On a survey drone's retracting leg, a metal crank must be joined to a carbon strut, 16 mm outside and 14 mm inside, by a part that doesn't let the strut turn or work loose. Measured down the leg from the crank's pivot, the crank's tang, 10 mm wide in the plane of swing and 8 mm thick, ends at 20 mm with an M4 thread in its end face, the strut begins at 23 mm, and an M2.5 screw crosses it at 37 mm, at right angles to the plane of swing. The leg leans 16.5°, so a hard landing of 54 N pushes the skid, 180 mm down, sideways with 15.5 N; the part works in dust and dew, and 6,000 a year are wanted.

Everything here lies on the strut's axis, so the part is turned from 6061-T6 bar, with one slot milled across its top. It is then anodised, since bare aluminium corrodes against carbon in dew. The 16 mm collar matches the strut's outside. Its 10.1 mm slot takes 5 mm of the tang and stops the leg turning.

An M4 screw goes up through a 3 mm floor into the tang, with its 7 mm head inside a 7.5 mm bore. Medium-strength threadlocker in the tang's thread keeps it from shaking loose. The landing bends this joint with 15.5 × 160 = 2.5 N·m; a screw tightened to 1 kN holds about 5 N·m over the tang's half width.

Below the collar, a 13.8 mm spigot reaches 22 mm into the strut. It fills the tube under the cross screw, which could otherwise crush the 1 mm wall. At the strut's top it carries 2.4 N·m at about 10 MPa.

CAD program (build123d, mm):

```python
"""Leg socket. The collar's slot keys it to the tang; the spigot fills the strut under the cross screw.
Z points up the strut's axis; z = 0 is level with the crank's pivot, which lies 4.5 to one side of that axis."""

from build123d import *

TUBE_D, TUBE_BORE = 16, 14  # the strut's outside and bore
M25_CLEAR = 2.7
M4_CLEAR = 4.3
TANG_END = 20
TANG_W = 10
SOCKET_TOP = 15
SOCKET_FLOOR, SOCKET_END, SOCKET_SLOT, SOCKET_BORE, SPIGOT_D = 3, 45, TANG_W + 0.1, 7.5, TUBE_BORE - 0.2
STRUT_TOP = TANG_END + SOCKET_FLOOR
STRUT_PIN = 37
SOCKET_PROFILE = [(TUBE_D / 2, -SOCKET_TOP), (TUBE_D / 2, -STRUT_TOP), (SPIGOT_D / 2, -STRUT_TOP), (SPIGOT_D / 2, 0.8 - SOCKET_END), (SPIGOT_D / 2 - 0.8, -SOCKET_END)]
ON_FLOOR = (Align.CENTER, Align.CENTER, Align.MIN)


def outline(points, radius=0):
    """A face through the points, with rounded corners."""
    turning = sum(a[0] * b[1] - b[0] * a[1] for a, b in zip(points, points[1:] + points[:1]))
    with BuildSketch(mode=Mode.PRIVATE) as face:
        Polygon(*(points if turning > 0 else points[::-1]), align=None)
        if radius:
            fillet(face.vertices(), radius)
    return face.sketch


with BuildPart() as socket:
    with BuildSketch(Plane.XZ):
        add(outline([(M4_CLEAR / 2, -SOCKET_TOP), *SOCKET_PROFILE, (SOCKET_BORE / 2, -SOCKET_END), (SOCKET_BORE / 2, -STRUT_TOP), (M4_CLEAR / 2, -STRUT_TOP)]))
    revolve()
    with Locations((0, 0, -TANG_END)):
        Box(SOCKET_SLOT, 2 * TUBE_D, TANG_END, align=ON_FLOOR, mode=Mode.SUBTRACT)
    with Locations((0, 0, -STRUT_PIN)):
        Cylinder(M25_CLEAR / 2, TUBE_D, rotation=(90, 0, 0), mode=Mode.SUBTRACT)

result = socket.part
```
